The idle end of a robot vacuum's brush roller needs a bearing holder that comes out with the roller, so that the owner can pull off wound hair.

- Datum: the roller's axis, and distances outwards from its end face.
- A 3 mm steel pin stands out 8 mm and turns at 1,100 rpm in a bought sintered bush, 3 × 6 × 4 mm.
- The holder sits in a tunnel: half round above the axis, radius 21.5 mm, with straight sides below that open by 1° each. It goes in from underneath.
- A clipped guard closes the tunnel 12 mm below the axis. A keeper on it, 12 mm wide, stands 8.7 mm out at its foot, leans 1° outwards and reaches up to 1 mm below the axis.
- Radial load up to 17 N, if the robot rests on its brush.
- Hair and grit must be kept from passing outwards.
- 60,000 a year.

The holder has to locate itself, because the owner fits it without tools. I give it the tunnel's own D shape, 0.15 mm smaller all round; beside its foot the gap grows to 0.36 mm, as the tunnel's sides open. The straight sides stop it from turning, and its foot stands 0.1 mm above the guard. The narrow gap also holds back tufts and coarse grit, but not a single hair, which is under 0.1 mm thick. So a D of 1 mm felt is glued to the skirt's rim, 0.7 mm larger than the rim all round and with a 9.5 mm hole for the boss, to wipe the tunnel and the guard. At the rim, which the draft makes a little smaller, the gap is 0.45 mm at its widest, and the felt still overlaps by 0.25 mm there. It is cut from sheet as a piece of its own; the model shows the moulding that carries it.

The front is a 1.8 mm plate, 0.3 mm off the roller's end. A skirt 1.6 mm thick makes the cap 5 mm deep. That alone doesn't stop it from tilting: from corner to corner it measures √(42.7² + 5²) = 42.99 mm, and the tunnel is 43 mm wide. The bush, 4 mm long on the pin, keeps it square.

A 9.4 mm boss runs out to 0.33 mm from the keeper, which takes the end thrust. The bush is pressed 4 mm deep into a 5.96 mm seat, and a 4 mm bore behind it clears the pin. At 17 N the bush sees 17 / (3 × 4) = 1.4 MPa.

That is a light duty for the bush, but ABS would be the wrong plastic for the cap. The press keeps the seat stretched by 0.04 / 5.96 = 0.7%, and ABS under lasting stretch can crack where the bush's oil wets it. Under end thrust the roller's end, also ABS, rubs on the plate, and ABS wears badly on itself. I have the cap moulded in unfilled PBT instead: it withstands the oil, slides well on ABS and holds the felt's glue, which acetal hardly does. PBT shrinks by 1.5 to 2% in the mould, about three times as much as ABS, so the mould is cut for it. Every feature draws along the axis.

The model, in OpenSCAD:

```openscad
/*
Roller cap. Its sketches lie about the roller's axis, with y up. z runs outwards from the robot's middle: the roller's end face is at z = 80.5. It fills the tunnel, and stands just above the guard.
Moulded in unfilled PBT. A D of 1 mm felt, a piece of its own, is glued to the skirt's rim at z = 85.8.
*/

$fn = 96;
eps = 0.01;

DRAFT = 1; RIB_DRAFT = 0.7;  // degrees: usual, and on tall thin walls
THIN = 1.8;
ROLLER = [-34, 20];
ROLLER_HALF = 79;
TUNNEL_R = 21.5;
FRAME_FOOT = 8;

CAP_OUT = [ROLLER_HALF + 1.8, ROLLER_HALF + 10];  // from and to
RIM = CAP_OUT[0] + 5;
SEAT_D = 6 - 0.04;
SEAT_END = CAP_OUT[0] + 4;


// A D: round above the roller's axis, and flat just above the guard.
module section(r) {
    foot = FRAME_FOOT - ROLLER[1] + 0.1 + TUNNEL_R - 0.15 - r;
    intersection() {
        circle(r, $fn = 192);
        translate([-r, 0]) square([2 * r, r]);
    }
    translate([-r, foot]) square([2 * r, -foot]);
}

// The D extruded from z0 to z1, narrowing on its way by the draft angle.
module prism(r, z0, z1, taper) {
    hull() {
        translate([0, 0, z0]) linear_extrude(eps) section(r);
        translate([0, 0, z1 - eps]) linear_extrude(eps) section(r - (z1 - z0) * tan(taper));
    }
}

// A boss that is d across at its tip.
module post(d, root, tip) {
    translate([0, 0, root])
        cylinder(h = tip - root, r1 = d / 2 + (tip - root) * tan(RIB_DRAFT), r2 = d / 2);
}

// A seat for the pin, straight over its last 3 mm and opening toward its mouth, and the drafted bore beyond it.
module seat_and_bore() {
    bore_tip = 2 - (CAP_OUT[1] - SEAT_END) * tan(DRAFT);
    rotate_extrude()
        polygon([
            [0, CAP_OUT[0] - eps],
            [SEAT_D / 2 + 0.3, CAP_OUT[0] - eps],
            [SEAT_D / 2 + 0.3, CAP_OUT[0]],
            [SEAT_D / 2, SEAT_END - 3],
            [SEAT_D / 2, SEAT_END],
            [2, SEAT_END],
            [bore_tip, CAP_OUT[1]],
            [bore_tip, CAP_OUT[1] + eps],
            [0, CAP_OUT[1] + eps]
        ]);
}


difference() {
    union() {
        difference() {
            prism(TUNNEL_R - 0.15, CAP_OUT[0], RIM, DRAFT);
            prism(TUNNEL_R - 1.75, CAP_OUT[0] + THIN, RIM + 2 * eps, -DRAFT);
        }
        post(9.4, CAP_OUT[0] + THIN - eps, CAP_OUT[1]);
    }
    seat_and_bore();
}
```
